Behind the last tube of an underwater vehicle the pressure hull tapers and carries four fins. Distances run aft from the tube's end; mm.

- Tube: 200 outside; bored 194.4 for 12 deep, then 193.4 to 20.5. Bonded, with a 3 mm dowel at the keel, 5 inside the tube.
- Aft end at 133, where a fairing 159.8 across carries on the taper. A bulkhead plugs in there: 126 H8 bore, 22.5 deep, six M3 threads on radius 67.5.
- Fin cartridges at 92, every 90° from the top: thread M22 × 1.5 inside radius 77, a relief from there to radius 80, and above it a sealing head of 28 diameter.
- A servo unit 125 across passes in from aft and works at the fin station.
- An M10 × 1 vacuum plug, flush, and a zinc anode, 25 across and 8 thick, on an M4 screw, at most 5 proud.
- Pressure 1.0 MPa, proof 1.5; 100 N at a fin's tip, radius 250.
- 3 a year, sea water.

This piece needs thin walls in front, thick metal round the fins and accurate bores, so I turn it from thick 6061 tube and mill the seats afterwards.

The outside follows an arc of 450 mm radius, tangent to the tube. Inside, the bore is 182 mm at the front and closes to 136 at the fins. There the wall is 22.5 mm thick. It gives each cartridge 9 mm of engaged thread and a flat seat at radius 80, so the knock on a fin, 100 N × 170 mm = 17 N·m at that seat, goes into the hull. The seat's mouth widens to 30 mm with a cone that leads the cartridge's O-ring in.

The 126 mm bore for the bulkhead lets the servo unit through with 0.5 mm to spare on each side.

The front lap has two diameters: 194.1 for the glue and 193.28 with an O-ring groove, so the joint has a second barrier. Vacuum plug and anode sit in round pockets at radius 82.

CAD program (CadQuery, mm):

```python
"""Tail shell. z points aft and y up; the tube's end, from which the brief measures, is at z = -232."""

import math
import cadquery as cq

HULL_R = 100
QUARTERS = (0, 90, 180, 270)
BREAK = 0.5  # chamfer on edges and seams
PITCH = {3: 0.5, 4: 0.7, 5: 0.8, 8: 1.25}
BLIND = 9.2  # thread depth of the blind M3 and M4 holes
SEAL_PLAY = 0.06
BOND_L, GLUE_L, GLUE_R, GLUE_LINE = 20, 12, 97.2, 0.15
BOND_SEAL_R = 96.7
BOND_GROOVE = 16.5
BOND_R = GLUE_R - GLUE_LINE
DOWEL_D, DOWEL_L, DOWEL_IN = 3, 6, 5  # an aluminium dowel at the keel clocks the shell, and connects it to the tube for the anode
TAPER_L, TAPER_R1, TAPER_KNEE, TAPER_R2 = 232, 450, -82, 300
SHELL_END = -99
SEAT_R = 63
SEAT_END = -121.5
FLANGE_SCREW_R, FLANGE_SCREWS = 67.5, (0, 60, 120, 180, 240, 300)
VACUUM_ANGLE, VACUUM_Z, VACUUM_SEAT, VACUUM_POCKET = -45, -128, 82, 22  # ahead of the bulkhead's seals
ANODE_ANGLE, ANODE_POCKET = 135, 26  # under the tail, at the vacuum plug's station and depth
FIN_Z, BOSS_R = -140, 68
CARTRIDGE_SEAT = 80
CARTRIDGE_D = 28
CARTRIDGE_THREAD = 22
SMALL_GROOVE_DEEP, SMALL_GROOVE_WIDE = 1.6, 2.7  # for 2 mm cord
LEAD_IN_D, LEAD_IN_AT, LEAD_IN_W = 30, 86.6, 0.8  # the mouth of its seat, with 30 degrees for the O-ring


def sin(angle):
    return math.sin(math.radians(angle))


def cos(angle):
    return math.cos(math.radians(angle))


def clock(angle, r):
    return r * sin(angle), r * cos(angle)


def radial(angle, r, z):
    """At a station: z points outward, at an angle from the top; x points aft."""
    return cq.Plane(origin=(*clock(angle, r), z), xDir=(0, 0, 1), normal=(*clock(angle, 1), 0))


def turned(outline):
    """A solid turned about z from a section through points (r, z)."""
    return cq.Workplane("XZ").polyline(outline).close().revolve(360, (0, 0, 0), (0, 1, 0))


def tapped(d, depth=BLIND):
    """A blind thread below z = 0, with the core drill's run-out and point."""
    core, end = (d - PITCH[d]) / 2, depth + 1.6 * PITCH[d]
    return turned([(0, 0.5), (d / 2, 0.5), (d / 2, -depth), (core, -depth), (core, -end), (0, -end - 0.6 * core)])


DOWEL_DEEP = DOWEL_L - (HULL_R - BOND_R) + 0.2


def dowel_hole():
    """Reamed below a bonded lap's z = 0, with the drill's run-out and point."""
    core, end = DOWEL_D / 2 - 0.05, DOWEL_DEEP + 0.5
    return turned([(0, 0.5), (DOWEL_D / 2, 0.5), (DOWEL_D / 2, -DOWEL_DEEP), (core, -DOWEL_DEEP), (core, -end), (0, -end - 0.6 * core)])


def lap(shoulder):
    """The outside of a bonded lap, which runs forward from its shoulder; listed from its front end."""
    pilot = BOND_SEAL_R - SEAL_PLAY
    steps = [(pilot - BREAK, BOND_L), (pilot, BOND_L - BREAK), (pilot, GLUE_L + BREAK), (BOND_R, GLUE_L), (BOND_R, 0)]
    return [(r, shoulder - s) for r, s in steps]


PORT_THREAD = 10


def taper_r(z):
    """The Myring tail as two tangent arcs."""
    along = min(z, TAPER_KNEE) + TAPER_L
    r = HULL_R - TAPER_R1 + math.sqrt(TAPER_R1**2 - along**2)
    if z > TAPER_KNEE:
        knee = TAPER_R2 * along / TAPER_R1
        r += math.sqrt(TAPER_R2**2 - (knee + z - TAPER_KNEE) ** 2) - math.sqrt(TAPER_R2**2 - knee**2)
    return r


def taper(start, end):
    return [(taper_r(z), z) for z in (start, (start + end) / 2, end)]


SHELL_START = -TAPER_L - BOND_L
TAIL_SHELL_INSIDE = [(91, SHELL_START), (91, -175), (89, -162), (BOSS_R, -155), (BOSS_R, SEAT_END - 3), (SEAT_R, SEAT_END), (SEAT_R, SHELL_END - 3.5), (SEAT_R + 1.2, SHELL_END)]
VACUUM_PORT, ANODE_SEAT = (radial(a, VACUUM_SEAT, VACUUM_Z) for a in (VACUUM_ANGLE, ANODE_ANGLE))

taper_start, taper_middle, taper_end = taper(-TAPER_L, SHELL_END)
shell = (
    cq.Workplane("XZ")
    .polyline([*lap(-TAPER_L), taper_start])
    .threePointArc(taper_middle, taper_end)
    .polyline(TAIL_SHELL_INSIDE[::-1], includeCurrent=True)
    .close()
    .revolve(360, (0, 0, 0), (0, 1, 0))
)

# fin cartridges: thread, seat, lead-in and mouth
mouth = LEAD_IN_AT - CARTRIDGE_SEAT
cartridge = turned([
    (0, -16),
    (CARTRIDGE_THREAD / 2, -16),
    (CARTRIDGE_THREAD / 2, 0),
    (CARTRIDGE_D / 2, 0),
    (CARTRIDGE_D / 2, mouth - LEAD_IN_W * math.sqrt(3)),
    (CARTRIDGE_D / 2 + LEAD_IN_W, mouth),
    (LEAD_IN_D / 2, mouth),
    (LEAD_IN_D / 2, mouth + 20),
    (0, mouth + 20),
]).val()
for a in QUARTERS:
    shell = shell.cut(cq.Workplane(obj=cartridge.moved(radial(a, CARTRIDGE_SEAT, FIN_Z).location)))

# vacuum port
shell = shell.cut(cq.Workplane(VACUUM_PORT).circle(VACUUM_POCKET / 2).extrude(20))
shell = shell.cut(cq.Workplane(VACUUM_PORT).circle(PORT_THREAD / 2).extrude(-17))

# anode seat
shell = shell.cut(cq.Workplane(ANODE_SEAT).circle(ANODE_POCKET / 2).extrude(20))
shell = shell.cut(cq.Workplane(obj=tapped(4).val().moved(ANODE_SEAT.location)))

# flange screws
for a in FLANGE_SCREWS:
    shell = shell.cut(tapped(3).translate((*clock(a, FLANGE_SCREW_R), SHELL_END)))

# the lap's seal groove and dowel hole
root, groove_z = BOND_SEAL_R - SMALL_GROOVE_DEEP, -TAPER_L - BOND_GROOVE - SMALL_GROOVE_WIDE / 2
shell = shell.cut(turned([(root, groove_z), (HULL_R, groove_z), (HULL_R, groove_z + SMALL_GROOVE_WIDE), (root, groove_z + SMALL_GROOVE_WIDE)]))
shell = shell.cut(cq.Workplane(obj=dowel_hole().val().moved(radial(180, BOND_R, -TAPER_L - DOWEL_IN).location)))

result = shell
```
